Seal the round end of a robot's elbow drum, where a motor's encoder looks out through the cover. All positions are from the drum's axis, with x to the rear and z up.

- The drum's end face is a ring from 95.5 to 101.7 mm radius. It widens to bosses of 6 mm radius round six M4 screws at 97 mm radius, the first on the x axis.
- The motor's rear face is flush with that ring. Its encoder, 64 mm in x by 62 mm in z with 3 mm corners, stands out of it on the axis.
- The flat cover, of 3 mm aluminium and screwed down only at its rim, is 203 mm across, with a window 0.5 mm larger than the encoder all round.
- A lock nut, 17 mm across flats, sits inside the cover at x 78, z 12.
- Grease and coolant mist, IP54.
- 400 a year.

Two leaks need closing: the drum's rim, and the gap between encoder and cover. Since the motor's rear face is flush with the rim, one flat sheet can lie on both. I therefore make a full disc of 203 mm and not a ring.

Its window is the encoder's own size, 64 by 62 mm, so the rubber reaches right up to it. A 21 mm hole clears the lock nut, which measures 19.6 mm over its corners. The screw holes are 4.2 mm, which leaves 2.4 mm of rubber outside them.

Nitrile stands grease and coolant. At 1.5 mm thick it is squeezed by a fifth, to 1.2 mm, at the rim. A steel-rule die cuts outline, window and holes in one stroke, and is cheap enough for 400 a year.

Round the encoder the sheet alone doesn't seal. To squeeze it by a fifth takes about 1 MPa, but the cover, held only at its rim, bows out by the whole 0.3 mm under about 0.01 MPa. The rubber there stays nearly 1.5 mm thick, and mist could creep past it. I therefore have the 0.5 mm gap between encoder and cover closed all round with a bead of neutral-curing, oil-resistant silicone sealant, 3 mm wide, once the cover is screwed down. The rubber behind the gap keeps the sealant from running in. Whoever takes the cover off cuts the bead, and lays a new one afterwards.

The model, in CadQuery:

```python
"""Elbow drum gasket, drawn flat on z = 0 about the drum's axis: y here is the brief's z."""

import cadquery as cq

GASKET_T = 1.5  # flat gaskets, free
DRUM_COVER_R, LEAD_AT = 101.5, (78, 12)
J3_CAP = (64, 62)
GASKET_HOLE = 0.2  # over the screws' size

cap_window = cq.Workplane("XY").rect(*J3_CAP).extrude(GASKET_T).edges("|Z").fillet(3)
lead_window = cq.Workplane("XY").center(*LEAD_AT).circle(21 / 2).extrude(GASKET_T)
screw_holes = cq.Workplane("XY").polarArray(97, 0, 360, 6).circle((4 + GASKET_HOLE) / 2).extrude(GASKET_T)

# it reaches up to the J3 encoder, where a bead of sealant, laid at assembly, closes the cover's gap
result = (
    cq.Workplane("XY")
    .circle(DRUM_COVER_R)
    .extrude(GASKET_T)
    .cut(cap_window)
    .cut(lead_window)
    .cut(screw_holes)
)
```
